- Right side frame of a folding child's toilet seat with step; 100,000 a year, in a wet bathroom.
- Datum: floor below the ankle; (toward toilet, up) in mm. Ankle (0, 53). Step hinge (238, 241) or (213, 187); its front stop (106, 241) or (81, 187). Seat hinge (318, 413).
- Each hinge and stop: 18 mm sleeve from inside, end 22.5 mm deep and notched 4.2 mm; 12 mm screw from outside, head 27 × 3.2 mm.
- Foot: lug 21 mm thick, 26.5 mm radius, flat top 15 mm above the ankle; 8 mm rivet; swings 18° both ways.
- Handhold trims on both faces: oval ring 152 × 104 at (319, 497); strip 222 × 26 at (174, 376), leaning 33°. Snap hooks 8 mm wide catch behind the handhold's web: 4 on each ring, at top, bottom and both ends; 6 on each strip, in pairs 82 mm apart.
- Seat side starts 4 mm inboard, its lower rim 8 mm below the hinge when level; it must stop 55° up and 59° down.
- Seat and step hinges: a rubber friction washer 24.5 × 3 mm round each sleeve, squeezed between this frame and the seat or step.
- Load: 1,000 N down on either stop.
- Unused holes: no finger traps of 5 to 12 mm.

Everything this frame carries enters sideways, so I make it a channel open toward the middle, injection moulded in PP. Holes, ribs and trim windows then lie along the pull; only the fork at the foot needs a slide.

The channel is 28 mm thick with 2.5 mm walls. From each stop boss a rib runs straight down to the leg's rear wall, because that is where the 1,000 N goes. The margin against buckling is thin by estimate and needs a test.

Each sleeve ends on a 3 mm floor with a key for its notch, and the screw head clamps from the other side. The floor's hole is 12.4 mm, so a spare one traps no finger.

The fork is 21.8 mm wide between 3.1 mm cheeks. Its roof is 21 mm above the ankle, where the lug's corners meet it at 18°. A hollow wedge reaches 8 mm inboard; its two flanks stop the seat both ways. The handhold is a 19.5 mm H section whose channels the trims close.

CAD program (FreeCAD, mm):

```python
"""Right rail."""

import math
import FreeCAD as App
import Part
from FreeCAD import Vector

BOWL = 400  # standard toilet bowl: the rim is 400 high, 350 to 380 wide outside, 260 to 290 inside
SIDES = (-1, 1)  # left, right
WALL = 2.5
DRAFT = 1
PIN_DRAFT = 0.5  # on ribs, bosses and bores
RIB = 1.1
LOAD_RIB = 1.4
PLAY = 0.2  # between moulded faces that locate each other
LEAN, STRUT_LEAN = 33, 25  # of the front bar and of the strut behind it
ANKLE = Vector(0, 53, 0)  # under the nose of the lower step, so that a child's weight presses the seat onto the bowl
STOP = Vector(106, 241, 0)
STEP_PIVOT = Vector(238, 241, 0)
SEAT_PIVOT = Vector(318, 413, 0)
DROP = Vector(-25, -54, 0)  # down the strut to the lower position of the step
HOLES = [STOP, STEP_PIVOT, STEP_PIVOT + DROP, STOP + DROP, SEAT_PIVOT]
RAIL_T = 28
RAIL_EDGE = 2.5
SHOULDER = 267
STRUT_FRONT, STRUT_REAR = 30, 22  # edges of the strut from its pivots
FORK_W, FORK_GAP = 59, 21.8
FORK_END, FORK_MOUTH, FORK_ROOF, FORK_R = 23, 63, 74, 28
LEG_FRONT = [(13, 143, 50), (12, 174, 25), (80, SHOULDER, 8)]  # corners with their radii
LEG_REAR = [(226, 164, 24), (78, 152, 60)]
RECESS_DEEP, GROOVE_L, GROOVE_W = 8, 132, 14  # stiffening recesses in the outer face
RECESS_R = 5
LEG_RIBS, STRUT_RIB_PITCH = (100, 122), 36
LEG_ARCH = 149  # height of the leg's rear wall under the stops, on which their bosses are propped
BOSS_D, BORE_D = 24, 18.2  # take the sleeve nuts
SEAT_BOSS = 1.5  # bears on the friction washer
SINK_D, SINK_FLOOR = 28, 3  # sunk seat of a screw's head
FLOOR_HOLE = 12.4  # over 12, so that a spare hole traps no finger
KEY_W, KEY_H, KEY_TAPER = 3.8, 3.5, 10  # on the floor of each bore, keeps the sleeve nut from turning
REST_FROM, REST_TO, REST_H = 23, 35, 8  # hollow wedge that stops the seat both ways; its flanks from the pivot, along the seat's rim
HEAD_SEAT = RAIL_T - WALL
HAND_T = 19.5
LOOP = Vector(319, 497, 0)
LOOP_L, LOOP_H, LOOP_BAND = 154, 106, 19
BAR = Vector(174, 376, 0)
BAR_W, BAR_L, GRIP_L = 28, 314, 222
POST_W, POST_H, POST_FLARE, POST_RIB = 120, 76, 34, 14  # joins loop and strut
NOTCH_R = 0.005  # least radius where bar and post meet the loop; grows with the draft
HOOK_W = 8
HOOK_T = 1.5
HOOK_PITCH = 82
HOOK_SHIFT = 5
HOOK_INSET = 4
BRACES = 5  # diagonal ribs in each quarter of the loop
PAD_H = 5
SEAT_AXIS = SEAT_PIVOT.y - BOWL - PAD_H
NECK_W = 32
RIVET_D = 8
SEAT_UP = 55
SEAT_DOWN = -59


def slope(degrees):
    return math.tan(math.radians(degrees))


def turned(x, y, degrees):
    """The vector (x, y), turned about z."""
    c, s = math.cos(math.radians(degrees)), math.sin(math.radians(degrees))
    return Vector(x * c - y * s, x * s + y * c, 0)


def place(x, y, turn=0):
    """A placement in the plane of the rail, turned about z."""
    return App.Placement(Vector(x, y, 0), App.Rotation(Vector(0, 0, 1), turn))


def along(point, up, back=0):
    """A point further up the lean of the strut, and square to it toward the toilet."""
    return point + turned(back, up, -STRUT_LEAN)


def left_of(a, b):
    """The unit vector to the left of the way from a to b."""
    run = b - a
    return Vector(-run.y, run.x, 0).normalize()


def meet(a, b, c, d):
    """Where the line through a and b meets the line through c and d."""
    run, other = b - a, d - c
    return a + run * ((c - a).cross(other).z / run.cross(other).z)


def trace(steps, z=0):
    """A closed wire at height z, of lines to (end,) and arcs through (middle, end)."""
    up = Vector(0, 0, z)
    edges, here = [], steps[-1][-1]
    for step in steps:
        points = [here + up] + [point + up for point in step]
        if len(step) == 2:
            edges.append(Part.Arc(*points).toShape())
        else:
            edges.append(Part.LineSegment(*points).toShape())
        here = step[-1]
    return Part.Wire(edges)


def rounded(corners, inset=0, z=0):
    """The wire round the corners (x, y, radius), counterclockwise, moved inward by the inset."""
    points = [Vector(x, y, 0) for x, y, _ in corners]
    steps = []
    for k, (_, _, radius) in enumerate(corners):
        before, here, after = points[k - 1], points[k], points[(k + 1) % len(points)]
        come, go = (here - before).normalize(), (after - here).normalize()
        first, second = left_of(before, here), left_of(here, after)
        if radius:
            reach = radius * math.tan(come.getAngle(go) / 2)
            bend = math.copysign(radius, come.cross(go).z)
            start, end = here - come * reach, here + go * reach
            middle = start + first * bend - (first + second).normalize() * (bend - inset)
            steps += [(start + first * inset,), (middle, end + second * inset)]
        else:
            steps.append((here + (first + second) * (inset / (1 + first.dot(second))),))
    return trace(steps, z)


def rectangle(width, length, spot):
    """The sharp corners of a rectangle centred on the spot."""
    corners = [spot.multVec(Vector(x * width / 2, y * length / 2, 0)) for x, y in ((-1, -1), (1, -1), (1, 1), (-1, 1))]
    return [(corner.x, corner.y, 0) for corner in corners]


def slot(straight, radius, spot, z=0):
    """The wire of a slot centred on the spot; straight is the distance of its round ends' centres."""
    def at(x, y):
        return spot.multVec(Vector(x, y, 0))

    half = straight / 2
    return trace([
        (at(half, -radius),),
        (at(half + radius, 0), at(half, radius)),
        (at(-half, radius),),
        (at(-half - radius, 0), at(-half, -radius)),
    ], z)


def loft(low, high):
    return Part.makeLoft([low, high], True, True)


def drafted(corners, height, draft, inset=0, z=0):
    """A block on the rounded corners, which narrows upward by the draft."""
    return loft(rounded(corners, inset, z), rounded(corners, inset + height * slope(draft), z + height))


def drafted_slot(straight, radius, spot, height, draft):
    """A block on a slot, which narrows upward by the draft."""
    return loft(slot(straight, radius, spot), slot(straight, radius - height * slope(draft), spot, height))


def round_top(solid, radius):
    """The solid with a fillet on all edges of its top face."""
    top = max(solid.Faces, key=lambda face: face.CenterOfMass.z)
    return solid.makeFillet(radius, top.Edges)


def post(d, height, draft):
    """A round post of diameter d on z = 0, which narrows upward by the draft."""
    return Part.makeCone(d / 2, d / 2 - height * slope(draft), height)


def at_holes(tool):
    """The tool at each of the holes."""
    return [tool.translated(hole) for hole in HOLES]


def rib(a, b, height=RAIL_T, thick=RIB):
    """A drafted rib that rises from its free edge, a to b."""
    a, b = Vector(*a), Vector(*b)
    side = left_of(a, b)
    tip, root, up = side * (thick / 2), side * (thick / 2 + height * slope(PIN_DRAFT)), Vector(0, 0, height)
    section = Part.makePolygon([a - tip, a + tip, a + root + up, a - root + up, a - tip])
    return Part.Face(section).extrude(b - a)


def key():
    """The tapered key across a bore, which hangs from z = 0."""
    top, tip = KEY_W / 2, KEY_W / 2 - KEY_H * slope(KEY_TAPER)
    section = [(-top, 0), (-tip, -KEY_H), (tip, -KEY_H), (top, 0), (-top, 0)]
    face = Part.Face(Part.makePolygon([Vector(-BORE_D, y, z) for y, z in section]))
    return face.extrude(Vector(2 * BORE_D, 0, 0))


LOOP_CATCHES = [place(0, 0, 90 * k) * place(0, size / 2 - WALL - HOOK_INSET) for k, size in enumerate((LOOP_H, LOOP_L) * 2)]
GRIP_CATCHES = [place(0, k * HOOK_PITCH, 90 * side) * place(0, BAR_W / 2 - WALL - HOOK_INSET) for k in (-1, 0, 1) for side in SIDES]
AT_LOOP, AT_BAR = place(LOOP.x, LOOP.y), place(BAR.x, BAR.y, -LEAN)
RAIL_CATCHES = [AT_LOOP * catch for catch in LOOP_CATCHES] + [AT_BAR * catch for catch in GRIP_CATCHES]
WINDOW = (2 * HOOK_SHIFT + HOOK_W + 4 * PLAY, HOOK_T + 2)


def rail_outline():
    """Leg, step zone and strut: the corners with their radii, counterclockwise."""
    def strut(height, back, radius):
        edge = along(SEAT_PIVOT, 0, back)
        return edge.x + (height - edge.y) * slope(STRUT_LEAN), height, radius

    half, top = FORK_W / 2, SEAT_PIVOT.y + STRUT_REAR
    return [(-half, FORK_END, FORK_R), (-half, FORK_ROOF + 10, 30), *LEG_FRONT,
            strut(SHOULDER, -STRUT_FRONT, 14), strut(top, -STRUT_FRONT, 8), strut(top, STRUT_REAR, STRUT_REAR),
            *LEG_REAR, (half, FORK_ROOF + 10, 30), (half, FORK_END, FORK_R)][::-1]


def fork_gap():
    """The room between the cheeks, open downward."""
    def level(y, width, gap):
        x, low, high = width / 2, (RAIL_T - gap) / 2, (RAIL_T + gap) / 2
        return Part.makePolygon([Vector(-x, y, low), Vector(x, y, low), Vector(x, y, high), Vector(-x, y, high), Vector(-x, y, low)])

    opening = loft(
        level(FORK_MOUTH, FORK_W + 10, FORK_GAP),
        level(0, FORK_W + 10, FORK_GAP + 2 * FORK_MOUTH * slope(PIN_DRAFT)),
    )
    width, narrowing = FORK_W - 2 * WALL, 2 * (FORK_ROOF - FORK_MOUTH) * slope(PIN_DRAFT)
    roof = loft(
        level(FORK_MOUTH, width, FORK_GAP),
        level(FORK_ROOF, width - narrowing, FORK_GAP - narrowing),
    )
    return [roof, opening]


REST = [SEAT_PIVOT + turned(reach, -SEAT_AXIS, swing)
        for swing, reach in ((SEAT_UP, -REST_FROM), (SEAT_UP, -REST_TO), (SEAT_DOWN, REST_TO), (SEAT_DOWN, REST_FROM))]


def seat_rest(outline):
    """The hollow wedge, which rises from the channel's floor and reaches under the seat."""
    height = REST_H + HEAD_SEAT + 0.5
    low, high = [Vector(x, y, 0) for x, y, _ in outline[3:5]]  # rear edge of the strut, which cuts off a corner
    inward = left_of(low, high)
    low, high = low + inward, high + inward
    tip = [REST[0], REST[1], meet(REST[1], REST[2], low, high), meet(REST[2], REST[3], low, high), REST[3]]
    wedge = drafted([(p.x, p.y, 0.8) for p in tip], height, -PIN_DRAFT, z=-REST_H)
    pocket = drafted([(p.x, p.y, WALL + 2) for p in REST], height, PIN_DRAFT, WALL, -REST_H)
    return wedge.cut(pocket)


def step_recess(grow, z):
    """The wire of the recess between the step's holes, which keeps clear of their sinks."""
    holes = HOLES[3::-1]
    corners = [along(hole, up) for hole, up in zip(holes, (-11, -11, 11, 11))]
    clear = SINK_D / 2 + 4 + RECESS_R
    sides = []
    for k in range(4):
        a, b = corners[k], corners[(k + 1) % 4]
        run, out = (b - a).normalize(), left_of(b, a)
        ends = []
        for hole, way in ((holes[k], 1), (holes[(k + 1) % 4], -1)):
            off = (hole - a).dot(out) + RECESS_R
            ends.append(hole - out * off + run * (way * math.sqrt(clear ** 2 - off ** 2)))
        sides.append((*ends, out))

    steps = []
    for k in range(4):
        _, end, out = sides[k]
        start, _, next_out = sides[(k + 1) % 4]
        hole = holes[(k + 1) % 4]
        u, w = (hole - end).normalize(), (hole - start).normalize()
        steps += [
            (end + out * grow,),
            (end + (out + u).normalize() * grow, end + u * grow),  # rounds the corners
            (hole - (u + w).normalize() * (clear - grow), start + w * grow),
            (start + (w + next_out).normalize() * grow, start + next_out * grow),
        ]
    return trace(steps, z)


def face_recesses(margin=0):
    """The recesses in the outer face, grown by a margin."""
    deep = RECESS_DEEP + margin
    narrowing = deep * slope(DRAFT)
    middle = along((STEP_PIVOT + SEAT_PIVOT) * 0.5, 0, (STRUT_REAR - STRUT_FRONT) / 2)
    spot = place(middle.x, middle.y, 90 - STRUT_LEAN)
    straight, radius = GROOVE_L - GROOVE_W, GROOVE_W / 2 + margin
    return [
        loft(step_recess(RECESS_R + margin - narrowing, RAIL_T - deep), step_recess(RECESS_R + margin, RAIL_T)),
        loft(slot(straight, radius - narrowing, spot, RAIL_T - deep), slot(straight, radius, spot, RAIL_T)),
    ]


def rail_channel(outline):
    """The ribbed room behind the outer face."""
    load_ribs = [*zip(HOLES[:4], HOLES[1:4] + HOLES[:1]), (HOLES[0], HOLES[2])]
    load_ribs += [((side * NECK_W / 2, FORK_ROOF), ((side + 1) * NECK_W / 2 - 4, LEG_RIBS[0])) for side in SIDES]  # over the foot's stops
    load_ribs += [((NECK_W / 2 - 4, LEG_RIBS[0]), HOLES[3])]
    load_ribs += [(stop, (stop.x, LEG_ARCH)) for stop in (STOP, STOP + DROP)]  # straight under the step's load
    load_ribs += [(LEG_FRONT[1][:2], (STOP.x + DROP.x, LEG_ARCH))]  # from the knee, keeps the leg's long rib from buckling
    load_ribs += [(hole, along(hole, 0, back)) for hole, back in zip(HOLES, (-45, 40, 40, -60, 40))]
    load_ribs += [(STOP, (STOP.x, SHOULDER)), (HOLES[2], HOLES[2] - Vector(0, 35, 0))]
    load_ribs += [(SEAT_PIVOT, SEAT_PIVOT + Vector(side * (POST_RIB + 3), STRUT_REAR, 0)) for side in SIDES]
    ribs = [((-FORK_W, y), (1.5 * FORK_W, y)) for y in LEG_RIBS]
    knots = [SEAT_PIVOT, *[along(SEAT_PIVOT, -k * STRUT_RIB_PITCH, -STRUT_FRONT if k % 2 else STRUT_REAR) for k in range(1, 5)], STEP_PIVOT]
    load_ribs += list(zip(knots, knots[1:]))  # zigzag, so that a push on the handle doesn't twist the strut
    load_ribs += [(SEAT_PIVOT, corner - Vector(side, 1, 0)) for corner, side in zip(REST[::3], SIDES)]  # tie the wedge to the boss
    load_ribs += [(knots[1], REST[1] + Vector(3, 1, 0))]  # ties the wedge to the front wall

    fork = rectangle(FORK_W, FORK_ROOF + WALL, place(ANKLE.x, (FORK_ROOF + WALL) / 2))
    all_ribs = [rib(a, b) for a, b in ribs] + [rib(a, b, thick=LOAD_RIB) for a, b in load_ribs]
    sink = post(SINK_D + 2 * WALL, 5, -DRAFT).translated(Vector(0, 0, HEAD_SEAT - SINK_FLOOR))
    return (
        drafted(outline, RAIL_T - WALL, DRAFT, WALL)
        .cut(drafted(fork, RAIL_T - WALL, -DRAFT))
        .cut(face_recesses(WALL))
        .cut(all_ribs)
        .cut(at_holes(post(BOSS_D, RAIL_T, -PIN_DRAFT)))
        .cut(at_holes(sink))
    )


def loop_braces():
    """Zigzag ribs between the hooks, which keep the open section of the loop from twisting."""
    straight, radius = (LOOP_L - LOOP_H) / 2, (LOOP_H - LOOP_BAND) / 2
    knots = [Vector(straight, 0, 0) + turned(radius + (-1) ** k * (LOOP_BAND - WALL) / 2, 0, 15 + 90 * k / BRACES) for k in range(BRACES + 1)]
    quarters = [[LOOP + Vector(u * p.x, v * p.y, 0) for p in knots] for u in SIDES for v in SIDES]
    return [rib(a, b, HAND_T / 2, WALL) for points in quarters for a, b in zip(points, points[1:])]


def hand_outline(inset, z):
    """The joint outline of bar, loop and post, counterclockwise, moved inward by the inset."""
    radius = LOOP_H / 2
    left, right = [LOOP + Vector(side * (LOOP_L - LOOP_H) / 2, 0, 0) for side in SIDES]  # centres of the loop's round ends

    def leave(centre, start, end):
        """Where the line from start, inside a round end, to end crosses its arc."""
        run, arm = (end - start).normalize(), start - centre
        reach = arm.dot(run)
        return start + run * (math.sqrt(reach ** 2 - arm.dot(arm) + radius ** 2) - reach)

    def toward(centre, point):
        return (centre - point).normalize()

    def arc(centre, a, b):
        """The arc of a round end from a to b."""
        middle = centre + (a + b - centre * 2).normalize() * (radius - inset)
        return middle, b + toward(centre, b) * inset

    def corner(point, first, second):
        """An outer corner between edges with these inward normals."""
        return (point + (first + second) * (inset / (1 + first.dot(second))),)

    def notch(point, first, second):
        """The round of an inner corner between edges with these inward normals."""
        return point + (first + second).normalize() * inset, point + second * inset

    low, high = (BAR_W - BAR_L) / 2, (BAR_W + BAR_L) / 2
    bar_low = [(AT_BAR * place(side * BAR_W / 2, low)).Base for side in SIDES]
    bar_high = [(AT_BAR * place(side * BAR_W / 2, high)).Base for side in SIDES]
    post_top = LOOP.y - radius + LOOP_BAND - 2
    post_foot = POST_W / 2 - POST_H * slope(POST_FLARE)
    post_low = [Vector(SEAT_PIVOT.x + side * post_foot, post_top - POST_H, 0) for side in SIDES]
    post_high = [Vector(SEAT_PIVOT.x + side * POST_W / 2, post_top, 0) for side in SIDES]

    bar_front, bar_rear = [leave(left, a, b) for a, b in zip(bar_high, bar_low)]
    post_front = leave(left, post_high[0], post_low[0])
    post_rear = leave(right, post_high[1], post_low[1])
    top_left, top_right = left + Vector(0, radius, 0), right + Vector(0, radius, 0)

    bar_in = [left_of(bar_high[0], bar_low[0]), left_of(bar_low[0], bar_low[1]), left_of(bar_low[1], bar_high[1])]
    post_in = [left_of(post_high[0], post_low[0]), left_of(post_low[0], post_low[1]), left_of(post_low[1], post_high[1])]
    return trace([
        corner(bar_low[1], bar_in[1], bar_in[2]),
        (bar_rear + bar_in[2] * inset,),
        notch(bar_rear, bar_in[2], toward(left, bar_rear)),
        arc(left, bar_rear, post_front),
        notch(post_front, toward(left, post_front), post_in[0]),
        corner(post_low[0], post_in[0], post_in[1]),
        corner(post_low[1], post_in[1], post_in[2]),
        (post_rear + post_in[2] * inset,),
        notch(post_rear, post_in[2], toward(right, post_rear)),
        arc(right, post_rear, top_right),
        (top_left + toward(left, top_left) * inset,),
        arc(left, top_left, bar_front),
        notch(bar_front, toward(left, bar_front), bar_in[0]),
        corner(bar_low[0], bar_in[0], bar_in[1]),
    ], z)


def handrail(outline):
    """Bar, loop and post, and the hollows in them."""
    straight = LOOP_L - LOOP_H
    channel = GRIP_L - BAR_W + 10
    deep, shallow = HAND_T - WALL, (HAND_T - WALL) / 2
    post_ribs = [
        drafted(rectangle(WALL, 2 * POST_H, place(LOOP.x + side * POST_RIB, LOOP.y - LOOP_H / 2)), deep, -PIN_DRAFT)
        for side in SIDES
    ]

    # pockets at both ends of the bar and under the loop
    top = LOOP.y - LOOP_H / 2 + LOOP_BAND - 2
    half_top = POST_W / 2 - WALL / math.cos(math.radians(POST_FLARE))
    half_foot = half_top - POST_H * slope(POST_FLARE)
    trapezoid = [
        (SEAT_PIVOT.x - half_foot, top - POST_H, 0),
        (SEAT_PIVOT.x + half_foot, top - POST_H, 0),
        (SEAT_PIVOT.x + half_top, top, 0),
        (SEAT_PIVOT.x - half_top, top, 0),
    ]
    bar_room = rectangle(BAR_W - 2 * WALL, BAR_L - 2 * WALL, AT_BAR * place(0, BAR_W / 2))
    around = [
        drafted(outline, deep, -PIN_DRAFT),
        drafted_slot(straight, LOOP_H / 2, AT_LOOP, deep, -PIN_DRAFT),
    ]
    grip = drafted(rectangle(BAR_W, channel + 2 * WALL, AT_BAR), deep, -PIN_DRAFT)
    pockets = [
        drafted(bar_room, deep, PIN_DRAFT).cut(around + [grip]),
        drafted(trapezoid, deep, PIN_DRAFT).cut(around + post_ribs),
    ]

    channels = [
        drafted_slot(straight, LOOP_H / 2 - WALL, AT_LOOP, shallow, PIN_DRAFT)
        .cut(drafted_slot(straight, LOOP_H / 2 - (LOOP_BAND - WALL), AT_LOOP, shallow, -PIN_DRAFT))
        .cut(post_ribs)
        .cut(loop_braces()),
        drafted(rectangle(BAR_W - 2 * WALL, channel, AT_BAR), shallow, PIN_DRAFT),
    ]
    channels += [room.mirror(Vector(0, 0, HAND_T / 2), Vector(0, 0, 1)) for room in channels]

    window = Part.makeBox(*WINDOW, WALL, Vector(-WINDOW[0] / 2, -WINDOW[1], (HAND_T - WALL) / 2))
    windows = [window.transformed(catch.toMatrix()) for catch in RAIL_CATCHES]

    eye_r = LOOP_H / 2 - LOOP_BAND
    eye = drafted_slot(straight, eye_r, AT_LOOP, HAND_T, -DRAFT)
    solid = loft(hand_outline(NOTCH_R, 0), hand_outline(HAND_T * slope(DRAFT), HAND_T)).cut(eye).Solids[0]
    return round_top(solid, 0.6), channels + pockets + windows


def make_right_rail():
    """Lies on its open inner face; x is toward the toilet and y is up."""
    outline = rail_outline()
    room = rail_channel(outline)
    hand, hollows = handrail(outline)
    rest = seat_rest(outline)
    seat_boss = (
        post(BOSS_D, SEAT_BOSS, PIN_DRAFT)
        .rotated(Vector(0, 0, 0), Vector(1, 0, 0), 180)
        .translated(SEAT_PIVOT)
    )
    floor = HEAD_SEAT - SINK_FLOOR
    bore = (
        post(BORE_D, SEAT_BOSS + floor, PIN_DRAFT)
        .translated(Vector(0, 0, -SEAT_BOSS))
        .cut(key().translated(Vector(0, 0, floor)))
    )
    sink = post(SINK_D, WALL, -DRAFT).translated(Vector(0, 0, HEAD_SEAT))
    rivet_hole = Part.makeCylinder((RIVET_D + PLAY) / 2, RAIL_T, ANKLE)
    return (
        round_top(drafted(outline, RAIL_T, DRAFT), RAIL_EDGE)
        .fuse(hand)
        .fuse(rest)
        .cut(face_recesses())
        .cut(room.cut(rest))
        .cut(hollows)
        .cut(fork_gap())
        .fuse(seat_boss)
        .cut(at_holes(bore))
        .cut(at_holes(sink))
        .cut(at_holes(Part.makeCylinder(FLOOR_HOLE / 2, RAIL_T)))
        .cut(rivet_hole)
        .removeSplitter()
    )


result = make_right_rail()
Part.show(result)
```
